Design the final gear of a small greased reduction, which turns a toy-sized car's road wheel with 0.04 N m in steady running and 0.12 N m when stalled. A hardened 12-tooth pinion of module 0.3, 20° pressure angle and +0.4 profile shift drives it at 6.0 mm centre distance with a ratio of 2.33; it sits on the ground 3.025 mm end of a 4 mm output shaft, runs against the face of a bronze bush at z = 0, and another gear crosses its path 3.3 mm further in. Yearly need is 6,000.

Ratio and centre distance give 28 teeth, with a profile shift of −0.4 to match the pinion's +0.4. The tip circle is 8.76 mm.

At stall the teeth carry 0.12 N m / 4.2 mm = 29 N, a lot for module 0.3, so the gear should be as wide as the room allows. Of the 3.3 mm available I use 2.8 and leave the rest for end play and clearance.

The material is 42CrMo4 bar bought at 30 HRC. It can still be turned, reamed and hobbed in that state, so no heat treatment distorts the finished teeth, and it stays softer than the pinion.

The bore is 3 mm H7 and is pressed on the 3.025 mm seat. A key or flat would cut into a ring with less than 2.5 mm between bore and tooth root. Chamfers of 0.15 mm start the press straight. Each tooth is thinned by 0.015 mm for backlash.

The part in CadQuery (millimetres):

```python
"""Output gear."""

from math import acos, cos, degrees, pi, radians, sin, tan
import cadquery as cq

MODULE, PRESSURE_ANGLE, SHIFT, BACKLASH = 0.3, 20, 0.4, 0.015
OUTPUT_TEETH = 28
OUTPUT_GEAR_W = 2.8
GEAR_BORE = 3
GEAR_CHAMFER = 0.15


def polar(radius, angle):
    return radius * cos(radians(angle)), radius * sin(radians(angle))


def tip_diameter(teeth, shift):
    return MODULE * (teeth + 2 + 2 * shift)


def gear_outline(teeth, shift):
    """Involute teeth, the first of them on +x."""
    alpha, pitch = radians(PRESSURE_ANGLE), MODULE * teeth / 2
    base, tip, root = pitch * cos(alpha), tip_diameter(teeth, shift) / 2, pitch - MODULE * (1.25 - shift)
    thickness = MODULE * (pi / 2 + 2 * shift * tan(alpha)) - BACKLASH

    def flank(radius, middle, side):
        roll = acos(min(base / radius, 1))
        return polar(radius, middle + side * degrees(thickness / (2 * pitch) + tan(alpha) - alpha - tan(roll) + roll))

    half = (base + tip) / 2
    step = 360 / teeth
    outline = cq.Workplane("XY").moveTo(*flank(root, 0, -1))
    for k in range(teeth):
        middle = k * step
        outline = (
            outline
            .lineTo(*flank(base, middle, -1))
            .threePointArc(flank(half, middle, -1), flank(tip, middle, -1))
            .threePointArc(polar(tip, middle), flank(tip, middle, 1))
            .threePointArc(flank(half, middle, 1), flank(base, middle, 1))
            .lineTo(*flank(root, middle, 1))
            .threePointArc(polar(root, middle + step / 2), flank(root, middle + step, -1))
        )
    return outline.close()


def chamfered_bore(diameter, length, lead_in):
    """What a through hole with a lead-in at both ends takes away, from z = 0 up."""
    r = diameter / 2
    return (
        cq.Workplane("XZ")
        .polyline([(0, 0), (r + lead_in, 0), (r, lead_in), (r, length - lead_in), (r + lead_in, length), (0, length)])
        .close()
        .revolve(360, (0, 0, 0), (0, 1, 0))
    )


teeth = OUTPUT_TEETH
shift = -SHIFT
width = OUTPUT_GEAR_W
bore = GEAR_BORE

result = gear_outline(teeth, shift).extrude(width).cut(chamfered_bore(bore, width, GEAR_CHAMFER))
```
